The high-voltage leads of our 10 kV oil-filled transformer lie in open grooves along the edge of an insulating rail. We need the piece that shuts those grooves once the leads are in.

The rail is 1140 mm long, 18 mm high and 32 mm deep. Its grooves are 11 mm wide and 10 mm deep, for leads 9.5 mm across. Measured from the rail's middle, six stand at 16 mm pitch about each of 405, 0 and -405 mm, and single ones at 505, 265, 100, -140, -305 and -545 mm. The rail may be cross-drilled between them.

One more lead runs lengthwise on top of your part, its axis 27 mm out from the grooves' mouths, and is taped down there. Up to 10 kV stands between leads. The piece is oven-dried, then lives in oil at up to 80 °C. The tank's opening leaves 78 mm beyond the rail. We build 300 transformers a year, with one each.

The piece has to bridge leads with 10 kV between them, so it can't be metal. Densified wood insulates once dried and soaked in oil, and is stiff enough for a long bar. A plain rectangle closes every groove, so it is sawn from strip and only drilled.

It is 1140 mm long and 18 mm high, like the rail. The last groove's edge is at 550.5 mm, which leaves 19.5 mm of bar beyond it. The 38 mm width carries the lengthwise lead: its far side lies at 27 + 4.75 = 31.8 mm.

Six 9 mm holes run through the width for M8 screws of insulating plastic; steel ones would put metal between the leads. They stand at 70, 225 and 475 mm to both sides of the middle. The nearest leads are 30 mm from a screw's axis, so 30 - 5.5 - 4.5 = 20 mm of wood remains between groove and hole.

The part in build123d (millimetres):

```python
"""HV cleat bar. The outer half, screwed on when the leads lie in their grooves.

It is drawn standing on end, its middle on the origin: length along z, height along y, width along x.
"""

from build123d import *

CLEAR = {4: 4.5, 6: 6.6, 8: 9, 10: 11, 12: 14, 16: 18, 20: 22}
CLEAT_T = 18
GROOVE_DEPTH = 10
LEAD_X = 240
HV_CLEAT = (213, LEAD_X + GROOVE_DEPTH / 2, 570)
CLEAT_BAR_W = 38
CLEAT_BAR_SCREW_YS = (475, 225, 70, -70, -225, -475)

with BuildPart() as bar:
    Box(CLEAT_BAR_W, CLEAT_T, 2 * HV_CLEAT[2])
    with Locations([Location((0, 0, z), (0, 90, 0)) for z in CLEAT_BAR_SCREW_YS]):
        Hole(CLEAR[8] / 2)

result = bar.part
```
